On either side of a crop sprayer a spray boom plugs into a holder on the landing leg, and comes off by hand for transport. The leg is a 22 mm carbon tube; the boom's axis crosses the leg's axis and drops 14.5 degrees from square to it, toward the foot. The boom ends in a stub of 11.95 mm diameter, 20 mm long, behind a 15.8 mm shoulder that stops 37 mm from the leg's axis, and an M4 thumb screw enters the stub from the side, 9 mm behind the shoulder. A 3 g landing loads the holder with about 1.3 N m from the boom's weight. It must not crush the carbon tube or slip on it; 600 a year.

The leg's bore, the boss for the boom and the clamping lugs can all share one outline along the leg. So the part is a 32 mm slice of hollow 6063-T6 extrusion, and only the boom's seat is cut at an angle.

The bore is 22.2 mm. A 1.5 mm slit and one M4 screw close it all round the tube, which spreads the grip over 32 mm and avoids pressing on one spot.

A 20 mm wide boss reaches 39 mm out. The 12 mm hole for the stub is 21 mm deep, 1 mm more than the stub, so the shoulder seats first, on a 17 mm spot face. About 3 mm of metal remains between the hole's end and the leg. As the boom's axis lies 9 mm lower at the shoulder than where it crosses the leg's, the slice sits lower too, from 21 mm below to 11 mm above.

A 4.1 mm side hole passes the thumb screw, which stops the boom turning or pulling out.

The part in CadQuery (millimetres):

```python
"""Boom clamp."""

import cadquery as cq

M4 = 4
M4_CLEAR = 4.5
LEG_LEAN = 19.5
LEG_D = 22
CLAMP_D = 27
CLAMP_BORE = LEG_D + 0.2
CLAMP_LUG = 5
CLAMP_SLIT = 1.5
BOOM_RISE = 5
BOOM_TILT = LEG_LEAN - BOOM_RISE
BOOM_CLAMP_Z, BOOM_BOSS_X, BOOM_BOSS_W, BOOM_LUG_X, BOOM_SCREW_X = (-21, 11), 39, 20, 24, 18.5
FERRULE_X = 37
SEAT_D = 17
STUB_D = 12
STUB_SOCKET = 21
THUMB_HOLE = 4.1
THUMB_AT = 9
BOOM_LUG_Y = CLAMP_LUG + CLAMP_SLIT / 2
BOOM_SCREW_Z = sum(BOOM_CLAMP_Z) / 2


def boom_clamp_body():
    height = BOOM_CLAMP_Z[1] - BOOM_CLAMP_Z[0]
    return (
        cq.Workplane("XY", origin=(0, 0, BOOM_CLAMP_Z[0]))
        .circle(CLAMP_D / 2)
        .extrude(height)
        .moveTo(BOOM_BOSS_X / 2, 0)
        .rect(BOOM_BOSS_X, BOOM_BOSS_W)
        .extrude(height)
        .moveTo(-BOOM_LUG_X / 2, 0)
        .rect(BOOM_LUG_X, 2 * BOOM_LUG_Y)
        .extrude(height)
        .edges("|Z")
        .fillet(1)
        .moveTo(0, 0)
        .circle(CLAMP_BORE / 2)
        .cutBlind(height)
    )


slit = cq.Workplane("XY").box(2 * BOOM_LUG_X, CLAMP_SLIT, 2 * BOOM_LUG_X).translate((-BOOM_LUG_X, 0, 0))

seat = cq.Workplane("YZ", origin=(FERRULE_X, 0, 0)).circle(SEAT_D / 2).extrude(10)
stub = cq.Workplane("YZ", origin=(FERRULE_X - STUB_SOCKET, 0, 0)).circle(STUB_D / 2).extrude(STUB_SOCKET + 10)
thumb = cq.Workplane("XZ", origin=(FERRULE_X - THUMB_AT, 0, 0)).circle(THUMB_HOLE / 2).extrude(-BOOM_BOSS_W / 2)
socket = seat.union(stub).union(thumb).rotate((0, 0, 0), (0, 1, 0), BOOM_TILT)

screw_plane = cq.Workplane("XZ", origin=(-BOOM_SCREW_X, 0, BOOM_SCREW_Z))
screw_clear = screw_plane.circle(M4_CLEAR / 2).extrude(-BOOM_LUG_Y)
screw_thread = screw_plane.circle(M4 / 2).extrude(BOOM_LUG_Y)

result = boom_clamp_body().cut(slit).cut(socket).cut(screw_clear).cut(screw_thread)
```
